- First moving link of a desktop arm: holds the base joint's drive and carries the shoulder joint on its side. z = 0 is the middle of the lower turning seam; x points to the shoulder joint.
- Gear ring Ø70, 5 mm deep against z = 31; sixteen M3 screws on Ø62 from above, 3 mm dowel at 11.25°.
- Motor: Ø52 nose reaching down to the gear, Ø74 shoulder at z = 39.5, four M4 bolts on Ø84 at ±60° and ±120°.
- A Ø94 flange turns in the lower end, from z = 1.5. The gear's Ø90 rim turns with it, up to z = 21.5, and its screws' heads reach z = 24.5. A Ø96 carrier and cap close the top at z = 131.
- Shoulder joint: face at x = 56.5, axis at z = 65; Ø74 spigot, twelve M3 screws on Ø84 (first at 15°) reaching 7 mm in, dowel at y = 42.
- A long key must reach screws in the gear's rim at 0° and 180° on Ø84.
- The arm's four leads, up to 2.4 mm thick, run from the top past the motor and out through the neck.
- Peak 107 N m at either joint.
- 300 a year; tooling up to €5,000.

A bulkhead between two bored ends, with a hollow neck at its side, has undercut rooms that are slow to mill from solid. It is therefore a cored sand casting in A356, aged to T6 for its threads, and milled from three sides.

- The barrel is Ø102 and the neck Ø100, with 3.5 mm cast walls and a 5 mm blend. 107 N m gives about 4 MPa in the neck.
- The bulkhead is dished: 5 mm thick under the gear screws, with 3.5 mm of height for their heads below the motor's seat. Outside the gear ring it is 7.5 mm thick and takes the M4 threads.
- 2 mm gussets join the bulkhead to the wall and fill corners that would otherwise be sharp in the core.
- The wall behind the neck's face is 8 mm, so the screws have their full 7 mm of thread.
- Both ends are bored to Ø96, which leaves 3 mm of wall and 1 mm round the turning flange.
- Two 4.5 mm holes let the key through.

The part in FreeCAD (millimetres):

```python
"""Shoulder housing."""

import math

import FreeCAD as App
import Part
from FreeCAD import Vector

SEAM = 3
WALL = 3.5  # cast walls
STOCK = 1.5  # left on cast faces that are machined
NECK_R = 3
GUSSET, NECK_GUSSET, BOSS_GUSSET = 2, 1.5, 1  # metal that fills a cored corner at 45 degrees: round a bulkhead, behind a neck's face and on the gear's boss
BREAK = 0.3  # broken edges
LEAD = 0.5  # lead-in of pilots and seats
PITCH = {2.5: 0.45, 3: 0.5, 4: 0.7, 6: 1}
CLEARANCE = {2.5: 2.9, 3: 3.4, 4: 4.5}
DOWEL, DOWEL_TIGHT, DOWEL_DEPTH = 3, 0.02, 5  # pressed so deep into a hole that is so much under size
DOWEL_HOLE = DOWEL - DOWEL_TIGHT
DOWEL_ROOM = DOWEL_DEPTH + 0.5
MOUTH_DEPTH, CAP_MOUTH = 9, 19  # a barrel is bored so deep at the gear's end and at the cap's
FLANGE_T = 4  # output flange
PILOT_DEPTH = 4
NECK_THREAD = 9.5  # depth of a neck's M3 threads
GEAR_FACE = FLANGE_T - SEAM / 2
BULKHEAD_T = 5  # under the gear screws
GEAR_PILOT = 5
HEAD_ROOM = 3.5  # for the gear screws' heads
WEB_T = 6  # bulkhead outside the gear
SERVICE_HOLE = 4.5  # in the bulkhead, for a long key to the output screws
TIE, TIE_ANGLES = 4, (60, 120, 240, 300)  # tie bolts

# The named sizes of the large joint, and the levels along z that follow from them
od, length, cap_h, cross, neck, blend = 102, 148, 17, 65, 58, 5
neck_t, pilot, nose, service = 8, 74, 52, (0, 180)
gear_w, outer_pcd, outer_n, ring_od, ring_pcd, ring_n = 28.5, 84, 12, 70, 62, 16
stator_od = 70
neck_od = od - 2
neck_face = neck - SEAM / 2
end = length - cap_h
mouth = od - 6
inside_gussets = od / 2 - WALL - GUSSET - 1
gear_back = GEAR_FACE + gear_w
seat = gear_back + BULKHEAD_T + HEAD_ROOM
casing_od = stator_od + 4
tie_pcd = stator_od + 14

SIDEWAYS = App.Rotation(Vector(0, 1, 0), 90)


def section(*points):
    """Half section in the XZ plane, revolved about Z, from (r, z) or (r, z, edge): an edge is a chamfer."""
    corners = []
    for i, (r, z, *edge) in enumerate(points):
        corner = Vector(r, 0, z)
        if not edge:
            corners.append(corner)
            continue
        for other in (points[i - 1], points[(i + 1) % len(points)]):
            side = Vector(other[0], 0, other[1]) - corner
            side.normalize()
            corners.append(corner + side * edge[0])
    face = Part.Face(Part.makePolygon(corners + [corners[0]]))
    return face.revolve(Vector(0, 0, 0), Vector(0, 0, 1), 360)


def at_angles(pcd, angles, z):
    return [Vector(pcd / 2 * math.cos(math.radians(a)), pcd / 2 * math.sin(math.radians(a)), z) for a in angles]


def on_circle(pcd, count, first=0, z=0):
    return at_angles(pcd, [first + k * 360 / count for k in range(count)], z)


def bores(places, d, depth):
    """Cylinders that go down from their places."""
    return [Part.makeCylinder(d / 2, depth, p - Vector(0, 0, depth)) for p in places]


def mounting_face(part, face):
    """Where an output flange is screwed on: a pilot, a ring of M3 threads and a dowel hole."""
    places = on_circle(outer_pcd, outer_n, 180 / outer_n)
    recess = section((0, 0), (pilot / 2 + LEAD, 0), (pilot / 2, -LEAD), (pilot / 2, -PILOT_DEPTH), (0, -PILOT_DEPTH))
    threads = bores(places, 3, NECK_THREAD)
    # Tapped holes are drilled four pitches deeper than their thread
    drills = bores(places, 3 - PITCH[3], NECK_THREAD + 4 * PITCH[3])
    dowel = bores([Vector(0, outer_pcd / 2, 0)], DOWEL_HOLE, DOWEL_ROOM)
    for tools in ([recess], threads, drills, dowel):
        part = part.cut([tool.transformed(face.toMatrix()) for tool in tools])
    return part


def barrel_room(past=0):
    """The cored room of a barrel, with the dished bulkhead between gear and motor and stock for the bored mouths."""
    inner, land, low, high = od / 2 - WALL, mouth / 2 - STOCK, SEAM / 2 + MOUTH_DEPTH + 3, end - CAP_MOUTH
    web, top, rim, under = seat - WEB_T, seat + STOCK, gear_back - GEAR_PILOT - STOCK, gear_back + BULKHEAD_T + STOCK
    boss, ring, hub, face = ring_od / 2 + 3, ring_od / 2 - STOCK, nose / 2 - STOCK, gear_back - STOCK
    return section((0, -past), (land, -past), (land, low - 2), (inner, low), (inner, web, GUSSET), (boss + 0.5, web, BOSS_GUSSET), (boss, rim), (ring, rim), (ring, face, BOSS_GUSSET),
                   (hub, face), (hub, under), (ring, under, GUSSET), (ring, top), (inner, top, GUSSET), (inner, high), (land, high + 2), (land, end + past), (0, end + past))


def barrel_seats():
    """What is bored away in a barrel: from the gear's end, and from the cap's end."""
    start, r, rim = SEAM / 2, mouth / 2, gear_back - GEAR_PILOT
    ring, heads, under = ring_od / 2, ring_od / 2 + 0.5, gear_back + BULKHEAD_T
    return [section((0, start), (r + LEAD, start), (r, start + LEAD), (r, start + MOUTH_DEPTH), (0, start + MOUTH_DEPTH)),
            section((0, rim - 2), (ring + 3.3, rim - 2), (ring + 3.3, rim), (ring + BREAK, rim), (ring, rim + BREAK), (ring, gear_back),
                    (nose / 2, gear_back), (nose / 2, under), (heads, under), (heads, seat), (casing_od / 2 + 1, seat),
                    (casing_od / 2 + 1, seat + 2), (0, seat + 2)),
            section((0, end - CAP_MOUTH), (r, end - CAP_MOUTH), (r, end - LEAD), (r + LEAD, end), (0, end))]


def machine_barrel(part):
    under = gear_back + BULKHEAD_T
    part = part.cut(barrel_seats())
    part = part.cut(bores(on_circle(ring_pcd, ring_n, 0, under), CLEARANCE[3], BULKHEAD_T))
    part = part.cut(bores(at_angles(ring_pcd, [180 / ring_n], under), DOWEL_HOLE, BULKHEAD_T))
    part = part.cut(bores(at_angles(tie_pcd, TIE_ANGLES, seat + STOCK), TIE, WEB_T + STOCK))
    return part.cut(bores(at_angles(outer_pcd, service, seat + STOCK), SERVICE_HOLE, WEB_T + STOCK))


def saddles(part):
    return [e for e in part.Edges if not isinstance(e.Curve, (Part.Line, Part.Circle))]


def housing_skin():
    """A barrel and its neck, blended."""
    barrel = Part.makeCylinder(od / 2, end - SEAM / 2, Vector(0, 0, SEAM / 2))
    barrel = barrel.rotated(Vector(0, 0, 0), Vector(0, 0, 1), 180)
    stub = Part.makeCylinder(neck_od / 2, neck_face + 10)
    stub = stub.transformed(App.Placement(Vector(0, 0, cross), SIDEWAYS).toMatrix())
    skin = barrel.fuse(stub)
    skin = skin.makeFillet(blend, saddles(skin))
    return skin.cut(Part.makeBox(20, od, od, Vector(neck_face, -od / 2, cross - od / 2)))


def neck_room(level, side):
    """The neck's room above (side 1) or below (side -1) a level of the bulkhead."""
    r, depth = neck_od / 2 - WALL, neck_face - neck_t
    z = level - cross + side * NECK_R
    y = math.sqrt((r - NECK_R) ** 2 - z ** 2)
    centre = Vector(0, y, z)
    outward = centre * (1 / (r - NECK_R))
    halfway = outward + Vector(0, 0, -side)
    halfway.normalize()
    foot = Vector(0, y, level - cross)
    middle = centre + halfway * NECK_R
    tip = outward * r
    foot_2, middle_2, tip_2 = [Vector(0, -p.y, p.z) for p in (foot, middle, tip)]
    curves = [Part.LineSegment(foot_2, foot),
              Part.Arc(foot, middle, tip),
              Part.Arc(tip, Vector(0, 0, side * r), tip_2),
              Part.Arc(tip_2, middle_2, foot_2)]
    profile = Part.Face(Part.Wire([c.toShape() for c in curves]))
    room = profile.translated(Vector(0, 0, cross)).extrude(Vector(depth, 0, 0))
    return room.makeChamfer(NECK_GUSSET, [e for e in room.Edges if e.CenterOfMass.x > depth - 0.01])


def housing_core(past=1):
    hole = pilot - 2 * STOCK  # the cored hole in the neck, under the mounting face
    inside = Part.makeCylinder(inside_gussets, end)
    # the neck's room, above and below the bulkhead
    rooms = [neck_room(seat - WEB_T, -1).cut(inside), neck_room(seat + STOCK, 1).cut(inside)]
    back = App.Placement(Vector(neck_face - neck_t, 0, cross), SIDEWAYS).toMatrix()
    opening = Part.makeCylinder(hole / 2, neck_t + past).transformed(back)
    gusset = Part.makeCone(hole / 2 - GUSSET, hole / 2, GUSSET, Vector(0, 0, -GUSSET)).transformed(back)
    core = barrel_room(past)
    for room in rooms + [opening, gusset]:
        core = core.fuse(room)
    return core.removeSplitter()


part = housing_skin().cut(housing_core())
part = machine_barrel(part)
part = mounting_face(part, App.Placement(Vector(neck_face, 0, cross), SIDEWAYS))

result = part.removeSplitter()
Part.show(result)
```
